- Carries a robot hand's little finger on a hinge that folds the palm's edge by 60 degrees.
- Datum: x right, y back, z up; hinge axis vertical at x 23, y -4.
- Hinge fork: flat at x 35.8, centre y -4, z 33.6. It has a groove for a rib 8.8 (y) by 15.2 by 0.5, and M1.6 screws on a 12.8 square that reach 2.6 mm out.
- Finger drive: stands at z 39.4, centre x 47.2, y -1, 16.4 by 19.6. Its rib is 8.8 (x) by 15.2; four M1.6 x 5 come from below on the same square.
- A 1.7 mm lead, with its plug on, passes from the fork to the drive's socket at y 4.5.
- Edge cover: inner back at y 12.5, two M2 screws at x 41.5 and 49.5, z 33.
- Stop: a 3 mm pin at x 32.2, y -0.3, its top at z 23.5, in a gap that is free between z 21.2 and 23.8; contact just past 60 degrees, at 0.8 N m.
- The finger tips its seat with up to 1.9 N m.
- Yearly need: 100.

One piece has to hold the finger, the cover and the stop in fixed relation to the hinge. I mill it from 7075 and anodise it; at this number a multi-sided milling job costs less than any tool.

An upright 3.1 mm thick meets the fork. Its threads go right through, so the 2.6 mm of screw is fully used. A shelf 2.4 mm thick carries the finger drive, which leaves 2.6 mm of each 5 mm screw in the drive. A rib on the upright and a groove in the shelf locate the two neighbours.

A wall hangs from the shelf's back edge, 3.7 mm thick, and takes the cover's two screws.

The stop is a curved hook, 1.9 mm thick, which swings in the gap under the hinge drive. It meets the pin at 63 degrees. The pin is 9.9 mm from the axis, so 0.8 N m presses with about 80 N.

A window in the upright and a well in the shelf pass the lead.

CAD program (CadQuery, mm):

```python
"""Fold bracket. Carries the little finger's spread module and the edge cover on the fold fork."""

import math
import cadquery as cq

WIDTH, DEPTH, BASE = 19.6, 16.4, 20.6
SIDE, NOSE_R = WIDTH / 2, DEPTH / 2
EDGE = 0.8
CORNER_R = 1.6
WIDE_R = 2.1
SCREW_SQUARE = 12.8
KEY, KEY_H, KEY_PLAY = (8.8, 15.2), 0.5, (0.03, 0.2, 0.1)  # the rib between four screws, its height, and the groove's play in width, length and depth
WEB_FACE = 12.8
M16_D, M16_CLEAR = 1.6, 1.8
M2_D = 2
WELL = 6.8
FOLD_RANGE = (0, 60)
FOLD_AT, LITTLE_AT = (23, -4, 33.6), (47.2, -1, 60)
OVERTRAVEL = 3
FOLD_UPRIGHT, SMALL_GRIP, EDGE_SCREWS = 3.1, 2.4, [(41.5, 33), (49.5, 33)]
HOOK_RADII, HOOK_Z, HOOK_ROOT, HOOK_TIP, FOLD_PIN_AT = (8, 13.8, 18.3), (21.6, 23.5), 5.2, 15, (32.2, -0.3)
FOLD_WELL_Y, FOLD_WINDOW, FOLD_WINDOW_AT = (-5, 0, 6.6), (5.2, 7.2), (-3, 37.6)
COVER_WALL = 1.5
EDGE_BACK = 14
DOWEL = (3, 6)


def block(x0, x1, y0, y1, z0, z1):
    """A box between two limits on each axis."""
    return cq.Workplane("XY", origin=(x0, y0, z0)).box(x1 - x0, y1 - y0, z1 - z0, centered=False)


KEY_DEPTH = KEY_H + KEY_PLAY[2]


def polar(radius, angle):
    return radius * math.cos(math.radians(angle)), radius * math.sin(math.radians(angle))


def bearing_of(a, b):
    return math.degrees(math.atan2(b[1] - a[1], b[0] - a[0]))


FOLD_FACE, FOLD_SHELF, FOLD_WALL_END = FOLD_AT[0] + WEB_FACE, LITTLE_AT[2] - BASE, EDGE_SCREWS[0][1] - 2.5


def fold_hook():
    """Swings under the fold module, and lands on a pin in the frame just past the range."""
    tip, inner, outer = HOOK_RADII
    pin = (FOLD_PIN_AT[0] - FOLD_AT[0], FOLD_PIN_AT[1] - FOLD_AT[1])
    face = bearing_of((0, 0), pin) + math.degrees(math.asin(DOWEL[0] / 2 / math.hypot(*pin))) + FOLD_RANGE[1] + OVERTRAVEL
    height = HOOK_Z[1] - HOOK_Z[0]
    plane = cq.Workplane("XY", origin=(0, 0, HOOK_Z[0]))
    sector = (
        plane.polyline([(0, 0), (WEB_FACE, 0), (WEB_FACE, BASE), polar(BASE, face + HOOK_TIP)])
        .close()
        .extrude(height)
    )
    tooth = (
        plane.polyline([polar(tip, face), polar(inner + 1, face), polar(inner + 1, face + HOOK_TIP), polar(tip, face + HOOK_TIP)])
        .close()
        .extrude(height)
        .edges("|Z")
        .filter(lambda e: e.Center().y < tip + 1)
        .fillet(EDGE)
    )
    return (
        plane.circle(outer)
        .circle(inner)
        .extrude(height)
        .intersect(sector)
        .union(tooth)
        .edges("|Z")
        .edges(cq.selectors.NearestToPointSelector((*polar(inner, face), sum(HOOK_Z) / 2)))
        .fillet(WIDE_R)
        .union(block(WEB_FACE / 2, WEB_FACE, inner - 1, EDGE_BACK - COVER_WALL - FOLD_AT[1], *HOOK_Z))
        .translate((FOLD_AT[0], FOLD_AT[1], 0))
    )


(x, y, _), (_, fold_y, fold_z) = LITTLE_AT, FOLD_AT
under, back = FOLD_SHELF - SMALL_GRIP, EDGE_BACK - COVER_WALL
upright_end = FOLD_FACE + FOLD_UPRIGHT
start, (near, bend, far) = upright_end + 0.2, FOLD_WELL_Y

well_bend = cq.Vector(x - WELL / 2, bend, (under + FOLD_SHELF) / 2)
well = (
    cq.Workplane("XY", origin=(0, 0, under))
    .polyline([(start, near), (x + WELL / 2, near), (x + WELL / 2, far),
               (x - WELL / 2, far), (x - WELL / 2, bend), (start, bend)])
    .close()
    .extrude(SMALL_GRIP)
    .edges("|Z")
    .filter(lambda e: (e.Center() - well_bend).Length > 1)
    .fillet(CORNER_R)
    .edges("|Z")
    .edges(cq.selectors.NearestToPointSelector(well_bend.toTuple()))
    .fillet(1)
)

# The rib on the mating face, and the groove for the little finger's module
key = (
    cq.Workplane("YZ", origin=(FOLD_FACE - KEY_H, fold_y, fold_z))
    .rect(*KEY)
    .extrude(KEY_H)
    .edges("|X")
    .fillet(CORNER_R)
)
keyway = (
    cq.Workplane("XY", origin=(x, y, FOLD_SHELF - KEY_DEPTH))
    .rect(KEY[0] + KEY_PLAY[0], KEY[1] + KEY_PLAY[1])
    .extrude(KEY_DEPTH)
    .edges("|Z")
    .fillet(CORNER_R)
)
window = (
    cq.Workplane("YZ", origin=(FOLD_FACE - KEY_H, *FOLD_WINDOW_AT))
    .rect(*FOLD_WINDOW)
    .extrude(KEY_H + FOLD_UPRIGHT + 2)
    .edges("|X")
    .fillet(CORNER_R)
)

little_screws = (
    cq.Workplane("XY", origin=(x, y, under))
    .rarray(SCREW_SQUARE, SCREW_SQUARE, 2, 2)
    .circle(M16_CLEAR / 2)
    .extrude(SMALL_GRIP)
)
fold_screws = (
    cq.Workplane("YZ", origin=(FOLD_FACE, fold_y, fold_z))
    .rarray(SCREW_SQUARE, SCREW_SQUARE, 2, 2)
    .circle(M16_D / 2)
    .extrude(FOLD_UPRIGHT)
)
edge_screws = (
    cq.Workplane("XZ", origin=(0, back, 0))
    .pushPoints(EDGE_SCREWS)
    .circle(M2_D / 2)
    .extrude(back - (y + SIDE))
)

bracket = (
    cq.Workplane("YZ", origin=(FOLD_FACE, fold_y, fold_z))
    .rect(DEPTH, WIDTH - 2)
    .extrude(FOLD_UPRIGHT)
    .union(block(FOLD_FACE, x + NOSE_R, fold_y - NOSE_R, back, under, FOLD_SHELF))
    .union(block(upright_end, EDGE_SCREWS[1][0] + 2.5, y + SIDE, back, FOLD_WALL_END, under))
    .union(block(FOLD_FACE, upright_end, fold_y + HOOK_ROOT, back, HOOK_Z[0], under))
    .union(fold_hook())
    .edges("|Z")
    .edges(cq.selectors.NearestToPointSelector((upright_end, y + SIDE, (FOLD_WALL_END + under) / 2)))
    .fillet(WIDE_R)
    .union(key)
    .cut(keyway)
    .cut(well)
    .cut(window)
    .cut(little_screws)
    .cut(fold_screws)
    .cut(edge_screws)
)

result = bracket
```
